- Fills a 5 mm space in a robot's foot between a metal coupler ring and the plastic plate below it.
- Ring: flat back, 114 mm outside, 57 mm bore, both edges chamfered 0.5 mm. Five 10.5 mm bores, ten M4 holes and four 5 mm holes open in the back.
- Plate: 152 mm square and flat, centred on the ring.
- Five M4 screws pass from the plate into the ring on a 35 mm radius. Measured from a line square to one plate edge, they are at -20 degrees and every 72 degrees on.
- Compression from the leg: 613 N at most.
- Dry indoor use. Make six a year.

Spread over the ring's back, about 6,750 mm² without its chamfers and holes, the leg's 613 N is only 0.09 MPa. Any firm sheet will do, so I choose 5 mm acrylic, which fills the space without machining, and laser-cut it complete.

The outline is an octagon 122 mm across the flats that follow the plate's edges, with 20 mm cut off each corner. It reaches 4 mm or more beyond the ring all round, so the ring's edge never bears on a corner of the shim. The centre hole is 49 mm, 4 mm inside the ring's bore on each side for the same reason. Five 4.5 mm holes clear the M4 screws. Acrylic creeps under clamping, so the screws are tightened lightly and checked again after the first runs.

CAD program (CadQuery, mm):

```python
"""Shoe shim."""

import cadquery as cq

CLEAR = {3: 3.4, 4: 4.5, 5: 5.5}
COUPLER_BORE = 57
JAWS = 5
RING_PCD = 70
ADAPTER_ANGLE = 20
SHIM_W, SHIM_T, SHIM_CLIP = 122, 5, 20


def clipped(w, h, clip):
    """The corners of an octagon."""
    x, y = w / 2, h / 2
    return [(x, y - clip), (x - clip, y), (clip - x, y), (-x, y - clip), (-x, clip - y), (clip - x, -y), (x - clip, -y), (x, clip - y)]


def make_shoe_shim():
    return (
        cq.Workplane("XY")
        .polyline(clipped(SHIM_W, SHIM_W, SHIM_CLIP))
        .close()
        .moveTo(0, 0)
        .circle(COUPLER_BORE / 2 - 4)
        .polarArray(RING_PCD / 2, -ADAPTER_ANGLE, 360, JAWS)
        .circle(CLEAR[4] / 2)
        .extrude(SHIM_T)
    )


result = make_shoe_shim()
```
